- Holds one gearmotor, with a wheel on its shaft, on the flat top of a robot's chassis.
- Datum: the chassis top, directly below the centre of the gearbox's front face; the shaft points outboard.
- Shaft axis 9 mm above the chassis.
- Gearbox: 16 mm diameter, 10.5 mm long, inboard of its face. Pilot boss 6 mm diameter, 1.5 mm long. Two M2 threads, 5.5 mm above and below the axis.
- Chassis holes for M3: 3.5, 11.25 and 19 mm inboard, 8.75 mm to either side.
- Wheel: inner face 8 mm outboard, middle of the tread 12.75 mm outboard.
- Worst load: 21 N upward on the tread. Motor torque up to 0.03 N m.
- Motor and bracket are fitted and removed together.
- 1,200 a year, indoor use.

The overhung wheel decides this part. If only an upright face held the gearbox, 21 N at 12.25 mm from its mid-plane would put 257 N mm into the bend. With 9 mm of metal there, 1 mm thick, that is 171 MPa, about where mild steel starts to yield.

So the gearbox also lies on the foot. The axis is 9 mm up and the gearbox's radius is 8, which makes the sheet 1 mm. It is DC01, laser-cut, bent once and blackened.

The bend's 0.8 mm inside radius would foul the gearbox's lower edge. A 7 mm window through the bend clears it: 3.5 mm off centre, the round gearbox has already risen 0.8 mm. The lower M2 hole runs into this window.

The 6.1 mm eye locates the boss. A reamer would follow the bent-up hole, error and all, so the eye is laser-cut to 5 mm and milled to size after bending, with its centre 9 mm above the underside of the clamped foot. Bending error then doesn't shift the axle, and the M2 holes have 0.2 mm of play all round to take it up. The foot is 23 mm wide and has all six M3 holes.

The model, in build123d:

```python
"""Motor bracket."""

from build123d import *

SIDES = (1, -1)  # either way from the shaft's axis
M3_CLEAR = 3.2
TYRE_D = 43
AXLE_Z = TYRE_D / 2
PLATE_TOP = 12.5
MOTOR_X = 42.5
GEARBOX_D = 16
FACE_SCREW_R = 5.5
BOSS_D = 6
BRACKET_H = AXLE_Z - PLATE_TOP
BRACKET_T = BRACKET_H - GEARBOX_D / 2  # 1 mm sheet: the gearbox lies on the foot, which takes the wheel's overhang off the bend
BRACKET_BEND_R, BRACKET_FOOT_X, BRACKET_FOOT_HALF, BRACKET_CORNER = 0.8, 21, 11.5, 2
BRACKET_HOLE_X, BRACKET_HOLE_Y = (23.5, 31.25, 39), 8.75
BRACKET_EYE_D, BRACKET_SCREW_HOLE = BOSS_D + 0.1, 2.4  # the eye pilots the gearbox's boss
BRACKET_RELIEF_W, BRACKET_RELIEF_X = 7, -2  # window through the bend that clears the gearbox's edge; the lower screw's hole runs into it


def rounded_outline(corners):
    """A sketch through (x, y, radius) corners."""
    with BuildSketch() as outline:
        Polygon(*[corner[:2] for corner in corners], align=None)
        for x, y, radius in corners:
            if radius:
                fillet(outline.vertices().sort_by_distance((x, y, 0))[0], radius)
    return outline.sketch


def bracket_foot():
    """The foot as far as the bend, with the gearbox's face at x = 0."""
    tail, bend = BRACKET_FOOT_X - MOTOR_X, -BRACKET_BEND_R
    return rounded_outline([(tail, -BRACKET_FOOT_HALF, BRACKET_CORNER), (bend, -BRACKET_FOOT_HALF, BRACKET_CORNER),
                            (bend, BRACKET_FOOT_HALF, BRACKET_CORNER), (tail, BRACKET_FOOT_HALF, BRACKET_CORNER)])


BRACKET_HOLES = [(x - MOTOR_X, way * BRACKET_HOLE_Y) for x in BRACKET_HOLE_X for way in SIDES]

outer = BRACKET_BEND_R + BRACKET_T
with BuildPart() as bracket:
    extrude(bracket_foot(), amount=BRACKET_T)
    with BuildSketch(Plane.XZ):  # the bend
        with Locations((-BRACKET_BEND_R, outer)):
            Circle(outer)
            Circle(BRACKET_BEND_R, mode=Mode.SUBTRACT)
            Rectangle(outer, outer, align=(Align.MIN, Align.MAX), mode=Mode.INTERSECT)
    extrude(amount=GEARBOX_D / 2, both=True)
    with BuildSketch(Plane.YZ):  # the face that the 16 mm gearbox is screwed to
        with BuildLine():
            Polyline((GEARBOX_D / 2, BRACKET_H), (GEARBOX_D / 2, outer), (-GEARBOX_D / 2, outer), (-GEARBOX_D / 2, BRACKET_H))
            CenterArc((0, BRACKET_H), GEARBOX_D / 2, 0, 180)
        make_face()
        with Locations((0, BRACKET_H)):
            Circle(BRACKET_EYE_D / 2, mode=Mode.SUBTRACT)
        with Locations(*[(0, BRACKET_H + way * FACE_SCREW_R) for way in SIDES]):
            Circle(BRACKET_SCREW_HOLE / 2, mode=Mode.SUBTRACT)
        Rectangle(BRACKET_SCREW_HOLE, BRACKET_H - FACE_SCREW_R, align=(Align.CENTER, Align.MIN), mode=Mode.SUBTRACT)
    extrude(amount=BRACKET_T, dir=(1, 0, 0))
    with Locations((BRACKET_RELIEF_X, 0)):
        Box(BRACKET_T - BRACKET_RELIEF_X, BRACKET_RELIEF_W, outer, align=(Align.MIN, Align.CENTER, Align.MIN), mode=Mode.SUBTRACT)
    with Locations(*BRACKET_HOLES):
        Hole(M3_CLEAR / 2)

result = bracket.part
```
